Each folding corner arm of a drone hinges on a root fixed under the frame. Datum: centre of the butt face; x outward along the arm, y to the folding side, z up.

- The same piece serves the left front arm and, turned over, the left rear arm.
- The frame's flat face lies 30 mm above the axis and covers x −73 to −30. Its 8 mm floor has 6.6 mm holes at x −67 and −43, y ±18, and 4 mm dowel holes at x −55, y ±18.
- The arm's 54.2 mm collar is drawn against the butt face by a nut, M56 × 1.5, 15 mm long.
- The arm's tongue, 20 mm thick, turns 117° on an 8 mm pin at (−29, 28). The pin leans 6.5° about x, its upper end toward the folding side. The tongue sweeps up to 13 mm from it.
- Power leads run through the middle, past edge rings 34.6 mm across and 6 mm long.
- Thrust: 279 N upward at x 805.
- 600 a year, outdoors.

The thrust tries to lever the root off the frame about the frame's edge at x −30. That is 233 N m, and it pulls each of the two rear M6 screws with about 2.8 kN. A solid block with deep threads suits this, so I saw blanks for the 73 mm long piece from a 6061-T6 extrusion, 68 × 60 mm, with a 34 mm bore already in it.

The nose is turned to the M56 thread with a relief behind it. The bore is opened to 42 mm between its ends to save weight, and both mouths are recessed for the edge rings.

A 20.2 mm slot, milled at the pin's 6.5° lean, takes the tongue. It ends 14 mm behind the pin, so the tongue turns freely. The lean leaves one lug thinner than the other, and an M4 set screw there holds the pin. Because of the lean, the metal outside the pin varies from about 3 to 8 mm.

Screw and dowel holes are made in both flat faces, so the piece works either way up. Tumbling rounds the edges near the leads.

The model, in FreeCAD:

```python
"""Left root."""

import math
import FreeCAD as App
import Part
from FreeCAD import Vector

X, Y, Z = Vector(1, 0, 0), Vector(0, 1, 0), Vector(0, 0, 1)
SIDES = (1, -1)
PITCH = {4: 0.7, 6: 1.0}
TAP_DRILL = {4: 3.3, 6: 5.0}
CORNER_ROLL = 6.5
PIN_X = -29
PIN_Y = 28
PIN_D = 8
PIN_SCREW = 16
ROOT_LOW, ROOT_HIGH, ROOT_FACE, ROOT_CORNER = -30, 38, 30, 8
ROOT_BORE, ROOT_HEAD, ROOT_BACK = 34, -19, -73
ROOT_HOLLOW = 42
HOLLOW_FROM = -9
CORNER_HOLLOW_TO = -64
ROOT_SCREWS = [(x, y) for x in (-67, -43) for y in (-18, 18)]
DOWEL_L = 16
DOWEL_TIGHT = 3.97
ROOT_DOWELS = [(-55, y) for y in (-18, 18)]
LOCK_THREAD = 56
LOCK_L = 15
LOCK_RELIEF = 53.5
FORK_GAP = 20.2
CORNER_FORK = -43
LEAD_GUIDE_SEAT = (34.7, 6.2)


def tan(degrees):
    return math.tan(math.radians(degrees))


def rod(x, along, d, length):
    return Part.makeCylinder(d / 2, length, Vector(x, 0, 0), along)


def turned(profile):
    """Revolves a profile of (diameter, place along the X axis)."""
    points = [Vector(x, d / 2, 0) for d, x in profile]
    return Part.Face(Part.makePolygon(points + points[:1])).revolve(Vector(0, 0, 0), X, 360)


def hole(at, along, d, depth, wide, long):
    """A drilled hole with the drill's point, widened to wide over long; depth is that of its full diameter."""
    r = d / 2
    profile = [(0, 0), (wide / 2, 0), (wide / 2, long), (r, long), (r, depth), (0, depth + r / tan(59))]
    points = [Vector(u, 0, v) for u, v in profile]
    shape = Part.Face(Part.makePolygon(points + points[:1])).revolve(Vector(0, 0, 0), Z, 360)
    shape.Placement = App.Placement(at, App.Rotation(Z, along))
    return shape


def tapped(at, along, thread, length):
    """Threads are plain, at the major diameter."""
    return hole(at, along, TAP_DRILL[thread], round(length + 3 * PITCH[thread], 1), thread, length)


def reamed(at, along, d, depth):
    return hole(at, along, round(d - 0.2, 1), depth, d, depth - 0.5)


ROOT_NOSE = [(LOCK_THREAD - 2.4, 0), (LOCK_THREAD, -1.2), (LOCK_THREAD, -LOCK_L), (LOCK_RELIEF, -LOCK_L), (LOCK_RELIEF, ROOT_HEAD)]


def pin_screw_z(roll):
    """The set screw lies in the thinner lug."""
    return PIN_SCREW if roll >= 0 else -PIN_SCREW


def pin_holes(roll):
    hinge, z = App.Rotation(X, roll), pin_screw_z(roll)
    wall = ROOT_HIGH + abs(z * tan(roll)) + 0.5 - PIN_Y - PIN_D / 2
    return [reamed(hinge.multVec(Vector(PIN_X, PIN_Y, 36)), hinge.multVec(-Z), PIN_D, 74),
            tapped(hinge.multVec(Vector(PIN_X, PIN_Y + PIN_D / 2 + wall, z)), hinge.multVec(-Y), 4, round(wall + 2.5, 1))]


def corner_root_holes(roll):
    """Tapped from both faces: one root serves a front arm, and turned over, the rear arm of that side."""
    return (pin_holes(roll)
            + [tapped(Vector(x, y, s * ROOT_FACE), Vector(0, 0, -s), 6, 11) for s in SIDES for x, y in ROOT_SCREWS]
            + [reamed(Vector(x, y, s * ROOT_FACE), Vector(0, 0, -s), DOWEL_TIGHT, DOWEL_L / 2 + 1) for s in SIDES for x, y in ROOT_DOWELS])


def guide_seat(x, inward):
    return rod(x, inward, *LEAD_GUIDE_SEAT)


roll = -CORNER_ROLL

root = Part.makeBox(-ROOT_BACK, ROOT_HIGH - ROOT_LOW, 2 * ROOT_FACE, Vector(ROOT_BACK, ROOT_LOW, -ROOT_FACE))
root = root.makeFillet(ROOT_CORNER, [e for e in root.Edges if e.BoundBox.XLength > 1])
root = root.cut(rod(ROOT_BACK, X, ROOT_BORE, -ROOT_BACK))
root = root.cut(turned([*ROOT_NOSE, (120, ROOT_HEAD), (120, 0)]))
root = root.cut(guide_seat(0, -X))
root = root.cut(rod(HOLLOW_FROM, -X, ROOT_HOLLOW, HOLLOW_FROM - CORNER_HOLLOW_TO))
root = root.cut(guide_seat(ROOT_BACK, X))

fork = Part.makeBox(-CORNER_FORK, 60, FORK_GAP, Vector(CORNER_FORK, 0, -FORK_GAP / 2))
fork.rotate(Vector(0, 0, 0), X, roll)
root = root.cut(fork)

for cutter in corner_root_holes(roll):
    root = root.cut(cutter)

result = root.removeSplitter()
Part.show(result)
```
